A straight rigid tube, 6.35 mm outside, 3.2 mm bore and 152 mm long, has to hang from a flask's sloping side arm and rest against the flask's wall with its tip at the floor. This part joins it to the arm's TPE insert and turns it. The datum is the insert's 8 mm shoulder, 4.7 mm below the arm's rim and on its axis; from there a stub 5.2 mm across, tapering to 5 mm and bored 3.2 mm, points 5 mm into the flask. Arms slope 30 to 55° from upright, are 39 mm inside, and have their rim 220 mm above the floor. Stirred liquid pushes the leg sideways. The joints see a 15 N pull, and glue is not allowed. Make 30,000 a year.

One shape must serve a 25° range of slopes, so the elbow is soft: TPE, injected directly on the insert's stub, where it fuses without glue.

It bends 61° in all, more than the steepest arm, so the tube always leans towards the wall and the elbow gives. The first 19° are on a 155 mm radius and stray only 8.4 mm off the axis in 55 mm, which keeps clear of the arm's bore. The other 42° follow on a 38 mm radius.

The section is 7.4 mm wide, leaving 2.1 mm of wall round the 3.2 mm passage. A keel makes it 12.2 mm deep across the bend's plane, about 2.5 times stiffer against the stirred liquid than towards the wall. The mould parts in that plane, and the soft piece strips off its curved core through the socket. The keel's sides are plain: a blind hole in one, 1.8 mm across and 2.8 mm deep, would lie across the mould's opening, and its fixed pin would catch the piece or tear it.

The socket takes 15 mm of tube. Its 5.8 mm bore is stretched 9%, and a short cone leads the tube in. The 15 N hold needs a test.

The part in CadQuery (millimetres):

```python
"""Elbow."""

import cadquery as cq

STUB_D = 5.2
STUB_L = 5
TUBE_D = 6.35
TUBE_BORE = 3.2
GENTLE_ARC, TIGHT_ARC = (0, 19, 155), (0, 42, 38)
ELBOW_D, KEEL_D, KEEL_DROP, ELBOW_LEG = 7.4, 7, 5, 20.5
ELBOW_ROUTE = [STUB_L, GENTLE_ARC, TIGHT_ARC, ELBOW_LEG]
SOCKET_D, SOCKET_L, SOCKET_NOSE_D, SOCKET_NOSE_L = 9.6, 16, 8.6, 2.5
SOCKET_BORE, SOCKET_FLOOR = 5.8, 12.5  # stretched 9% over the dip tube


def follow(route):
    """The centre line of a route that starts along +z and bends toward +x, and the place at its end."""
    at, edges = cq.Location(), []
    for row in route:
        if isinstance(row, tuple):
            turn, angle, radius = row
            centre = at * cq.Location((0, 0, 0), (0, 0, turn)) * cq.Location((radius, 0, 0))
            arc = [centre * cq.Location((0, 0, 0), (0, a, 0)) * cq.Location((-radius, 0, 0)) for a in (0, angle / 2, angle)]
            edges.append(cq.Edge.makeThreePointArc(*(cq.Vector(place.toTuple()[0]) for place in arc)))
            at = arc[-1]
        else:
            end = at * cq.Location((0, 0, row))
            edges.append(cq.Edge.makeLine(cq.Vector(at.toTuple()[0]), cq.Vector(end.toTuple()[0])))
            at = end
    return cq.Wire.assembleEdges(edges), at


ELBOW_PATH, ELBOW_END = follow(ELBOW_ROUTE)
SOCKET_AT = ELBOW_END * cq.Location((0, 0, 0), (180, 0, 0))  # in the elbow: the socket's shoulder, looking inward


def elbow_outside():
    """A soft bend that starts on the insert's root, with a keel that stiffens it against the stirred medium."""
    lean = (ELBOW_D - KEEL_D) / 2 / KEEL_DROP
    side = cq.Vector((1 - lean ** 2) ** 0.5, -lean)
    back, keel = side * (ELBOW_D / 2), side * (KEEL_D / 2) - cq.Vector(0, KEEL_DROP)
    bend = (
        cq.Workplane("XY")
        .moveTo(back.x, back.y)
        .threePointArc((0, ELBOW_D / 2), (-back.x, back.y))
        .lineTo(-keel.x, keel.y)
        .threePointArc((0, -KEEL_DROP - KEEL_D / 2), (keel.x, keel.y))
        .close()
        .sweep(ELBOW_PATH, transition="transformed")
        .faces(cq.selectors.NearestToPointSelector(SOCKET_AT.toTuple()[0]))
        .edges()
        .fillet(2)
    )
    socket = (
        cq.Workplane("XZ")
        .polyline([(0, -SOCKET_NOSE_L), (SOCKET_NOSE_D / 2, -SOCKET_NOSE_L), (SOCKET_NOSE_D / 2 + 0.2, -0.4),
                   (SOCKET_D / 2, -0.1), (SOCKET_D / 2, SOCKET_L), (0, SOCKET_L)])
        .close()
        .revolve(360, (0, 0), (0, 1))
        .faces(">Z").edges().fillet(2)
        .faces("<Z").edges().fillet(0.7)
    )
    return bend.union(socket.val().moved(SOCKET_AT))


def elbow_core():
    """The passage, and the socket for the dip tube with its lead-in."""
    socket = (
        cq.Workplane("XZ")
        .polyline([(0, -SOCKET_NOSE_L), (TUBE_D / 2 + 0.15, -SOCKET_NOSE_L), (SOCKET_BORE / 2, 1 - SOCKET_NOSE_L),
                   (SOCKET_BORE / 2, SOCKET_FLOOR), (0, SOCKET_FLOOR)])
        .close()
        .revolve(360, (0, 0), (0, 1))
    )
    passage = cq.Workplane("XY").circle(TUBE_BORE / 2).sweep(ELBOW_PATH, transition="transformed")
    return passage.union(socket.val().moved(SOCKET_AT))


result = (
    elbow_outside()
    .cut(elbow_core())
    .cut(cq.Workplane(obj=cq.Solid.makeCone(STUB_D / 2, STUB_D / 2 - 0.1, STUB_L)))
)
```
